Under a laser scanner's mounting tray, a round glass window must be held tight against a rubber ring. Your part is that holder. Zero is the beam's centre on the tray's flat underside. The tray's opening is 43 mm. The ring is 43 inside, 50 outside and 1 thick; the glass is 50 × 2. Squeeze the ring by about a fifth, no more, or the glass may crack.

Two M4 screws at y ±31 pass up through the tray. The beam swings, so keep a radius of 22.5 mm clear down to 5 mm below the tray. A camera body begins at y 46. Dust and moisture come from the soil below, and the glass must be replaceable from there. One per robot, two robots a year.

The squeeze should not depend on how hard someone turns a screw. So the holder seats metal to metal on the tray, and a pocket 2.8 mm deep takes 2 mm of glass and the ring pressed from 1 to 0.8.

It is cut by laser from 5 mm 6061 plate; then the pocket is milled, since its depth is the one size that counts. The pocket is 50.4 mm across, and a 46 mm opening leaves a 2 mm lip under the glass, 2.2 thick, while clearing the beam.

The outline is a rounded slot, 76 × 58 mm, longest along the screws. It ends at y 38, 8 mm short of the camera. The two 4.5 mm holes keep 3.5 mm of metal to the pocket. Undoing two screws from below frees the glass.

CAD program (CadQuery, mm):

```python
"""Window holder."""

import cadquery as cq

CLEAR = {3: 3.4, 4: 4.5, 5: 5.5, 6: 6.6, 8: 9, 12: 13}
WINDOW_D = 50
WINDOW = 2
WINDOW_SEAL = 1
WINDOW_HOLDER = 5
HOLDER_BORE = 46
HOLDER, HOLDER_SCREWS = (76, 58), [(0, -31), (0, 31)]
WINDOW_ROOM, WINDOW_SEAT = WINDOW + 0.8 * WINDOW_SEAL, WINDOW_D + 0.4

holder = (
    cq.Workplane("XY")
    .slot2D(*HOLDER, angle=90)
    .extrude(-WINDOW_HOLDER)
    .cut(cq.Workplane("XY").circle(HOLDER_BORE / 2).extrude(-WINDOW_HOLDER))
    .cut(
        cq.Workplane("XY")
        .pushPoints(HOLDER_SCREWS)
        .circle(CLEAR[4] / 2)
        .extrude(-WINDOW_HOLDER)
    )
    .cut(cq.Workplane("XY").circle(WINDOW_SEAT / 2).extrude(-WINDOW_ROOM))
)

result = holder
```
